We need the back board of a hand-cranked coffee grinder that hangs on a kitchen wall. Everything else is fixed to its front.

Take the board's centre as datum, x down. The housing's two feet need M5 threads at x 33, y ±44; their screws reach 13.5 mm behind the front face and may pull with 1.8 kN. The bean hopper needs one at x -85, y 0; its screw reaches 15.5 mm. The feet cover x 24 to 42 and y 32 to 51.5 on each side. Apart from the crank, the parts in front span x -124 to 132 and are up to 126 mm wide.

The customer has 4.5 mm wall screws with heads up to 9 mm. The grinder weighs 2.1 kg, and the crank can lift with 28 N. Limits are 330 x 160 mm. It is in plain view, in kitchen steam. We make 20,000 a year.

The board is seen and has to take screws from both sides, so I rout it from mahogany and varnish it. At 300 x 145 mm it frames the parts in front. The longest screw reaches 15.5 mm, so 18 mm of thickness keeps its tip off the wall.

The M5 threads are tee nuts driven in from behind, which can be tightened again and again. Their 20 mm recesses are 4 mm deep, so the flanges lie below the back face.

Two keyholes take the wall screws: an 11 mm entry, a 5 mm slot and a 10 mm wide undercut behind a 4 mm lip. The crank's 28 N is more than the grinder's 21 N weight and could lift it off. A third, countersunk hole at x 8, y 50 takes a screw that prevents this. It is clear of the foot, so a screwdriver reaches it.

The scooped corners and the stepped, rounded edge are for looks.

The model, in OpenSCAD:

```openscad
// Board.

$fn = 96;
eps = 0.01;

BOARD_L = 300;
BOARD_W = 145;
BOARD_T = 18;
SCOOP_L = 43;
SCOOP_W = 42.5;
SCOOP_R = 62;
EDGE_R = 5;
STEP_IN = 6;
STEP_H = 1.5;
KEYHOLES = [-110, 120];  // for two 4.5 wall screws, which are not supplied
KEY_D = 11;
KEY_SLOT = 5;
KEY_L = 12;
KEY_LIP = 4;
KEY_DEEP = 8;
LOCK_AT = [8, 50];  // for a third wall screw, which keeps the crank from lifting the board
LOCK_D = 5;
LOCK_SINK = 9.5;
TEE_BARREL = 6.5;
TEE_RECESS_D = 20;
TEE_RECESS = 4;
SHAFT_X = 33;
FOOT_Y = 44;
STEADY_X = -118;
TEE_NUTS = [[SHAFT_X, -FOOT_Y], [SHAFT_X, FOOT_Y], [SHAFT_X + STEADY_X, 0]];

// centre of the scoop at the +x +y corner
chord = norm([SCOOP_L, SCOOP_W]);
reach = sqrt(pow(SCOOP_R, 2) - pow(chord / 2, 2));
SCOOP_AT = [
    (BOARD_L - SCOOP_L) / 2 + reach * SCOOP_W / chord,
    (BOARD_W - SCOOP_W) / 2 + reach * SCOOP_L / chord
];

// rim of the board from bottom to top, as [inset, z]
RIM = [
    [0, 0],
    for (a = [0 : 3.75 : 90])
        [EDGE_R * (1 - cos(a)), BOARD_T - STEP_H - EDGE_R + EDGE_R * sin(a)],
    [STEP_IN, BOARD_T - STEP_H],
    [STEP_IN, BOARD_T]
];

module section(width) {
    polygon(concat(
        [for (p = RIM) [p.x - width / 2, p.y]],
        [for (i = [len(RIM) - 1 : -1 : 0]) [width / 2 - RIM[i].x, RIM[i].y]]
    ));
}

module slab() {
    intersection() {
        rotate([90, 0, 0])
            linear_extrude(BOARD_W + 2, center = true)
                section(BOARD_L);
        rotate([90, 0, 90])
            linear_extrude(BOARD_L + 2, center = true)
                section(BOARD_W);
    }
}

// the rim follows the scoop, so the cutter widens towards the top
module scoop() {
    rotate_extrude($fn = 360)
        polygon(concat(
            [[0, -eps], [SCOOP_R, -eps]],
            [for (p = RIM) [SCOOP_R + p.x, p.y]],
            [[SCOOP_R + STEP_IN, BOARD_T + eps], [0, BOARD_T + eps]]
        ));
}

module tee_nut_hole() {
    translate([0, 0, -eps]) {
        cylinder(d = TEE_BARREL, h = BOARD_T + 2 * eps);
        cylinder(d = TEE_RECESS_D, h = TEE_RECESS + eps);
    }
}

module lock_hole() {
    translate([0, 0, -eps])
        cylinder(d = LOCK_D, h = BOARD_T + 2 * eps);
    translate([0, 0, BOARD_T - LOCK_SINK / 2])
        cylinder(r1 = 0, r2 = LOCK_SINK / 2 + eps, h = LOCK_SINK / 2 + eps);
}

module keyhole() {
    translate([0, 0, -eps])
        cylinder(d = KEY_D, h = KEY_DEEP + eps);
    for (slot = [[-eps, KEY_SLOT], [KEY_LIP, KEY_D - 1]])
        translate([0, 0, slot[0]])
            linear_extrude(KEY_DEEP - slot[0])
                hull()
                    for (x = [-KEY_L, 0])
                        translate([x, 0])
                            circle(d = slot[1]);
}

module board() {
    difference() {
        slab();
        for (sx = [-1, 1], sy = [-1, 1])
            translate([sx * SCOOP_AT.x, sy * SCOOP_AT.y, 0])
                scoop();
        for (p = TEE_NUTS)
            translate(p)
                tee_nut_hole();
        translate(LOCK_AT)
            lock_hole();
        for (x = KEYHOLES)
            translate([x, 0, 0])
                keyhole();
    }
}

board();
```
